The lower half of a school robot's controller case holds a circuit board and sits on a perforated steel deck, indoors; 2,000 are needed a year. From the deck's top face and the case's centre, the deck offers 4.6 mm square holes at 25.4 mm by 19.05 mm each way, for No. 8-32 screws from below that reach 5.2 mm up; three screw heads, 2.2 mm high, stand on the deck under the case's long edges; the board is 92 x 88 x 1.6 mm, has 5.5 mm holes at 40 by 37.5 mm each way, solder tails beneath and sockets on top that pass out over the end wall, and its top is 8.6 mm up. The cover meets this half at the same height, with an outline of 100 x 96 mm and 6 mm corners, and is drawn down by four 2.9 mm tapping screws from below through the board's holes.

The rim ends level with the board's top, so sockets pass over it and this half needs no openings. ABS, injection moulded with 1.8 mm walls, makes a light tray that parts at the rim.

Four 9.4 mm feet hold the floor 2.6 mm off the deck. That makes room for the tapping screws' heads, about 2.4 mm high, which bear on the floor's underside. The floor also clears the deck's screw heads, by 0.4 mm. The feet continue inside to 5.6 mm and have 5.5 mm holes for brass inserts, because threads in ABS would not last through repeated refitting.

Bosses of 7.6 mm carry the board at 7 mm, which leaves 2.6 mm under it for solder tails. Over the feet only 1.4 mm is left, and 0.7 mm over the flanges of the brass inserts, so no tails may stand there. Their 5.2 mm spigots pass through the board's holes and stand 1 mm above it, so they locate the board and the cover too. The screws run through them. Bosses have 1° of draft and 0.6 mm radii at the floor.

The model, in CadQuery:

```python
"""Controller base."""

from math import radians, tan
import cadquery as cq

SIDES = (-1, 1)
DRAFT, ROOT_R = 1, 0.6
PITCH = 12.7
INSERT_HOLE = 5.5
BOARD_T = 1.6
CONTROLLER_SIZE = (100, 96)
CONTROLLER_WALL = 1.8
CONTROLLER_CORNER = 6
CONTROLLER_EDGE = 2.4
FOOT_H, FOOT_D, FOOT_TOP = 2.6, 9.4, 5.6
FEET = [(a * 2 * PITCH, b * 1.5 * PITCH) for a in SIDES for b in SIDES]
CONTROLLER_BOARD_Z = 7
CONTROLLER_SEAM = CONTROLLER_BOARD_Z + BOARD_T
CONTROLLER_BOSSES = [(a * 40, b * 37.5) for a in SIDES for b in SIDES]
CONTROLLER_BOSS = (7.6, 5.2, 3.2, 2.4)  # boss, spigot, clearance and pilot for a 2.9 tapping screw
SPIGOT_H = 1


def tapered(places, z, d, height, down=False):
    """Bosses or cored holes with draft, d across at their roots at the height z."""
    cone = cq.Solid.makeCone(
        d / 2, d / 2 - height * tan(radians(DRAFT)), height, dir=cq.Vector(0, 0, -1 if down else 1)
    )
    return (
        cq.Workplane("XY", origin=(0, 0, z))
        .pushPoints(places)
        .eachpoint(lambda loc: cone.moved(loc), useLocalCoordinates=True)
    )


def round_roots(body, z, radius):
    """Rounds the corners where bosses of that radius meet a wall at the height z."""
    return (
        body.edges("%CIRCLE")
        .filter(lambda e: abs(e.Center().z - z) < 0.01 and abs(e.radius() - radius) < 0.1)
        .fillet(ROOT_R)
    )


def case_body(size, seam, end, slopes, corner, edge, wall=0):
    """Half a case, from the seam to the height `end`, narrowing away from the seam; with a wall, the room inside it."""
    way = 1 if end > seam else -1
    end -= way * wall

    def profile(plane, side, slope):
        wide = side / 2 - wall
        narrow = wide - abs(end - seam) * tan(radians(slope))
        return (
            cq.Workplane(plane)
            .polyline([(-wide, seam), (wide, seam), (narrow, end), (-narrow, end)])
            .close()
            .extrude(max(size), both=True)
        )

    body = profile("XZ", size[0], slopes[0]).intersect(profile("YZ", size[1], slopes[1]))
    body = body.edges().filter(lambda e: e.BoundingBox().zlen > 1).fillet(corner - wall)
    if edge > wall:
        body = body.faces(">Z" if way > 0 else "<Z").edges().fillet(edge - wall)
    return body


def controller_base_body(wall=0):
    return case_body(CONTROLLER_SIZE, CONTROLLER_SEAM, FOOT_H, (2, 2), CONTROLLER_CORNER, CONTROLLER_EDGE, wall)


def board_seats(body, places, boss, floor, board_z):
    """Bosses under a board; their spigots pass through it and locate the cover."""
    return (
        body.union(tapered(places, floor, boss[0], board_z - floor))
        .union(tapered(places, board_z, boss[1], BOARD_T + SPIGOT_H))
        .cut(tapered(places, 0, boss[2] + 0.3, board_z + BOARD_T + SPIGOT_H))
    )


floor = FOOT_H + CONTROLLER_WALL
base = controller_base_body().cut(controller_base_body(CONTROLLER_WALL))
base = board_seats(base, CONTROLLER_BOSSES, CONTROLLER_BOSS, floor, CONTROLLER_BOARD_Z)
base = (
    base.union(tapered(FEET, FOOT_H, FOOT_D, FOOT_H, down=True))
    .union(tapered(FEET, FOOT_H, FOOT_D, FOOT_TOP - FOOT_H))
    .cut(cq.Workplane("XY").pushPoints(FEET).circle(INSERT_HOLE / 2).extrude(FOOT_TOP))
)
for z, d in ((floor, CONTROLLER_BOSS[0]), (floor, FOOT_D), (FOOT_H, FOOT_D)):
    base = round_roots(base, z, d / 2)

result = base
```
